A satellite stands upright on a bench stand, held by the plate on its back. We need the removable piece that keeps the plate's top end in place, 20 a year.

Take the middle of the plate's top end, on its rear face, as datum: y to the rear, z up. The plate is 58 mm wide and 1.6 thick. Antenna strips cross its front face up to z = -2. Screw tips stand 2.3 mm behind it around z = -4, and hot parts stand 3.6 mm behind it from z = -14.5 down.

The stand offers a flat upright face at y = 7.8, 32 mm wide, which ends at z = -3.5. It is 5 mm thick and has upright slots for two M3 screws at x = ±9.5, z = -9, put in from behind.

The cap comes off each time the satellite is lifted out. If the stand is carried tipped over, it takes half of the satellite's 5 N.

With 2.5 N to hold, the cap can be light, so I print it in PETG, top face down, and the tongue then rises from the bar.

Two 5 mm legs grip only the plate's corners. Their slots are 1.4 mm deep, 0.6 mm short of the antenna strips, and leave 0.2 mm on each face of the plate. Between the legs a 3 mm bar bridges the middle, with a thin web at its back.

A tongue 36 mm wide and 4 mm thick reaches down to the stand's face. Its front stays 3.8 mm behind the plate, so the screw tips pass with 1.5 mm to spare, and it ends at z = -13, above the hot parts.

Printed threads would wear with repeated removal. Two 4 mm holes through the tongue take melted-in M3 inserts instead, which the screws reach from behind.

CAD program (CadQuery, mm):

```python
"""Stand cap, placed as on the stand: the brief's datum lies at y = 26.2, z = 164 here."""

import cadquery as cq

BODY = 50
MID_Z = 100
SKIN = 0.8
FRAME_D = BODY - SKIN
PLATE_W, PLATE_L, PLATE_T = 58, 128, 1.6  # PocketQube 2P sliding plate
BACK_Y = FRAME_D / 2
SLOT_PLAY = 0.2
SLOT_DEPTH = 1.4
MAST_Y = (34, 39)
CAP_W, CAP_Y, CAP_TOP, CAP_LEG, CAP_BAR, CAP_WEB_Y = 58, (22.8, 31.5), 171.6, 5, 3, 30
TONGUE_W = 36
TONGUE_FROM = 151
CAP_SCREW_X = 9.5
CAP_SCREW_Z = 155
PLATE_TOP = MID_Z + PLATE_L / 2
BOTH = (1, -1)


def block(x, y, z):
    """A box between two values on each axis."""
    return cq.Workplane("XY", origin=(x[0], y[0], z[0])).box(x[1] - x[0], y[1] - y[0], z[1] - z[0], centered=False)


def plate_slot(z):
    """The room that the sliding plate's end takes."""
    return block((-PLATE_W / 2 - SLOT_PLAY, PLATE_W / 2 + SLOT_PLAY), (BACK_Y - SLOT_PLAY, BACK_Y + PLATE_T + SLOT_PLAY), z)


lip, window = PLATE_TOP - SLOT_DEPTH, CAP_W / 2 - CAP_LEG

tongue = (
    cq.Workplane("YZ")
    .polyline([(CAP_WEB_Y, TONGUE_FROM), (MAST_Y[0], TONGUE_FROM), (MAST_Y[0], lip), (CAP_Y[1], lip + 4), (CAP_WEB_Y, lip + 4)])
    .close()
    .extrude(TONGUE_W / 2, both=True)
)
screw_holes = (
    cq.Workplane("XZ", origin=(0, CAP_WEB_Y, 0))
    .pushPoints([(k * CAP_SCREW_X, CAP_SCREW_Z) for k in BOTH])
    .circle(2)
    .extrude(-(MAST_Y[0] - CAP_WEB_Y))
)

result = (
    block((-CAP_W / 2, CAP_W / 2), CAP_Y, (lip, CAP_TOP))
    .faces(">Z")
    .edges()
    .chamfer(0.5)
    .cut(block((-window, window), (CAP_Y[0], CAP_WEB_Y), (lip, CAP_TOP - CAP_BAR)))
    .cut(block((-window, window), CAP_Y, (lip, PLATE_TOP + 0.5)))
    .cut(plate_slot((lip, PLATE_TOP)))
    .union(tongue)
    .cut(screw_holes)
)
```
